We need the adjuster that holds a fixed air pad at its distance from a ground guide face. Measure everything from that face. The pad is 20 mm high and has a 118° conical seat for a 10 mm ball, whose centre lies at 18 mm. A rubber washer with an 8.4 mm bore sits on the pad's back, from 20 to 22 mm, and closes behind the ball. The supporting wall runs from 26 to 50 mm and is tapped M12 × 1. A 6 mm high locknut seats on its outside.

The pad must tilt freely. A fitter sets its position to a few microns from outside, with the nut in place. The largest pad pushes with up to 2,030 N. The room is dry and clean, but nothing may rust over the years. We use 440 a year.

The screw has to do two jobs: give the pad a ball to tilt on, and move it by microns. I make both in one piece, turned from 303 stainless bar, which machines well and won't rust.

The 10 mm ball sits on an 8 mm neck, which passes the washer's 8.4 mm bore. The neck is the weakest section: 2,030 N on 50 mm² is 40 MPa, which is low for this steel. From 24 mm it widens at 45° to the thread, which starts at 26 mm, level with the wall's inner side.

The M12 × 1 thread moves the pad 28 µm for 10° of turn. It runs to 59 mm, so it fills the whole wall and stands 3 mm out of the locknut. A 6 mm hexagon socket is broached in the outer end. The fitter holds the screw with a key there while he tightens the nut. A round relief 2 mm deeper than the hexagon takes the broach's chips.

The model, in CadQuery:

```python
"""Pad screw. M12 x 1."""

import math
import cadquery as cq

PAD_H = 20
PAD_BALL = 10
PAD_ROOM = 26
PAD_SCREW_END = 59
BALL_SUNK = 2


def ball_end(ball, centre, collar, collar_z):
    """A ball on a neck that widens to a collar."""
    neck = 0.4 * ball
    stem = (
        cq.Workplane("XZ")
        .polyline([
            (0, centre),
            (neck, centre),
            (neck, collar_z - (collar / 2 - neck)),
            (collar / 2, collar_z),
            (0, collar_z),
        ])
        .close()
        .revolve(360, (0, 0, 0), (0, 1, 0))
    )
    return cq.Workplane("XY", origin=(0, 0, centre)).sphere(ball / 2).union(stem)


def key_socket(across, top):
    mouth = cq.Workplane("XY", origin=(0, 0, top))
    relief = mouth.circle((across + 0.2) / 2).extrude(-(across + 2))
    return mouth.polygon(6, 2 * across / math.sqrt(3)).extrude(-across).union(relief)


d = 12
ball = PAD_BALL
centre = PAD_H - BALL_SUNK
start = PAD_ROOM
end = PAD_SCREW_END
key = 6

shank = (
    cq.Workplane("XY", origin=(0, 0, start))
    .circle(d / 2)
    .extrude(end - start)
    .faces(">Z")
    .edges()
    .chamfer(1)
)

result = ball_end(ball, centre, d, start).union(shank).cut(key_socket(key, end))
```
